A fast robot's upper arm is split lengthwise into two halves, and this is the one toward the drive. All depths count from the split plane. The reducer's output, 63 mm in diameter, has its face at 13; seven M6 threads and one 6 mm dowel hole share a 50 mm circle, with the dowel on the line to the elbow. The elbow, 300 mm away, has a 14 mm steel sleeve across both halves, and a rod joint that seats at 16. A 5 mm gauge pin must pass 56 mm from the shoulder. A fixed bracket stands at 22, and the reducer's fixed housing and the robot's base come to 20. The drive can give 200 Nm, and every gram swings at each pick. 180 a year.

Low inertia and stiffness both ask for a closed box, so I mill this half hollow from 6061 plate, open at the split plane, and bond it to its partner. It is 16 mm thick, which gives the rod joint its seat and stays 6 mm off the bracket and 4 mm off the reducer's housing and the base.

The outline tapers from a 40 mm hub radius to 16 mm at the elbow, as the bending moment does. Two pockets leave 3.5 mm edges and a 2.5 mm skin, with a 6 mm rib between them. Behind the 6 mm rounding of the outer edge the wall thins to 1.7 mm. Near the hub the closed arm is about 70 mm deep, and 200 Nm gives only some 20 MPa there.

A 63 mm recess, 3 mm deep, centres the arm on the reducer. The dowel only has to set the angle, so it gets a slot with 1 mm of travel along the arm; a round hole would fight the recess. Seven 6.6 mm screw holes, the reamed pin hole and the reamed elbow hole complete it.

The part in CadQuery (millimetres):

```python
"""Arm inner half."""

import math
import cadquery as cq

CLEAR = {3: 3.4, 4: 4.5, 5: 5.5, 6: 6.6, 8: 9, 10: 11, 16: 17.5}  # ISO 273 medium
LEAD = 0.5  # lead-in chamfer
UPPER_ARM = 300
ZERO_PIN, ZERO_AT = 5, 56  # a gauge pin through the level arm into the fixed bracket zeroes the shoulder
OUTPUT_D = 63
OUTPUT_CIRCLE = 50
OUTPUT_V = 13
ARM_HALF, HUB_R, TIP_R, ARM_BACK_R, ARM_BELLY_R, ARM_EDGE = 16, 40, 16, 600, 520, 6
ARM_WALL = 3.5
ARM_SKIN = 2.5
ARM_POCKETS = ((66, 166), (172, 276))
ARM_POCKET_R = 6.5
SLEEVE_D = 14
ARM_DOWEL = (6, 30)
SLOT_PLAY, SLOT_TRAVEL = 0.02, 1  # across and along


def arc_centre(radius, sign):
    """Of an arc that touches hub and tip: round them, or with sign 1 from under them."""
    a, b = radius + sign * HUB_R, radius + sign * TIP_R
    x = (a * a - b * b + UPPER_ARM**2) / (2 * UPPER_ARM)
    return cq.Vector(x, -math.sqrt(a * a - x * x))


def arm_outline():
    """An arched back and a hollow belly, each touching hub and tip."""

    def touch(radius, sign):
        """The arc's end at the hub, its crest and its end at the tip."""
        centre = arc_centre(radius, sign)
        hub, tip = [centre + (p - centre).normalized() * radius for p in (cq.Vector(0, 0), cq.Vector(UPPER_ARM, 0))]
        crest = centre + cq.Vector(0, radius)
        return [(p.x, p.y) for p in (hub, crest, tip)]

    back, belly = touch(ARM_BACK_R, -1), touch(ARM_BELLY_R, 1)
    return (
        cq.Workplane("XY")
        .moveTo(*back[0])
        .threePointArc((-HUB_R, 0), belly[0])
        .threePointArc(belly[1], belly[2])
        .threePointArc((UPPER_ARM + TIP_R, 0), back[2])
        .threePointArc(back[1], back[0])
        .close()
    )


def arm_pockets():
    depth = ARM_HALF - ARM_SKIN
    inside = arm_outline().offset2D(-ARM_WALL).extrude(depth)
    return [
        cq.Workplane("XY")
        .center((x0 + x1) / 2, 0)
        .rect(x1 - x0, 4 * HUB_R)
        .extrude(depth)
        .intersect(inside)
        .edges("|Z")
        .fillet(ARM_POCKET_R)
        for x0, x1 in ARM_POCKETS
    ]


def make_arm_inner_half():
    """Its recess centres on the reducer's output."""
    arm = arm_outline().extrude(ARM_HALF).faces(">Z").edges().fillet(ARM_EDGE)
    for pocket in arm_pockets():
        arm = arm.cut(pocket)

    # hub screws, zero pin and sleeve
    arm = (
        arm.faces(">Z")
        .workplane(origin=(0, 0, ARM_HALF))
        .polarArray(OUTPUT_CIRCLE / 2, 45, 45, 7, fill=False)
        .hole(CLEAR[6])
        .pushPoints([(ZERO_AT, 0)])
        .hole(ZERO_PIN)
        .pushPoints([(UPPER_ARM, 0)])
        .hole(SLEEVE_D)
    )

    # The dowel slips into the reducer's flange, so that no press loads its bearings.
    width = ARM_DOWEL[0] + SLOT_PLAY
    slot = cq.Workplane("XY").center(OUTPUT_CIRCLE / 2, 0).slot2D(SLOT_TRAVEL + width, width).extrude(OUTPUT_V + 1)
    arm = arm.cut(slot)

    return (
        arm.faces(">Z")
        .workplane(origin=(0, 0, ARM_HALF))
        .circle(OUTPUT_D / 2)
        .cutBlind(-(ARM_HALF - OUTPUT_V))
        .faces(">Z")
        .edges(cq.selectors.NearestToPointSelector((0, 0, ARM_HALF)))
        .chamfer(LEAD)
    )


result = make_arm_inner_half()
```
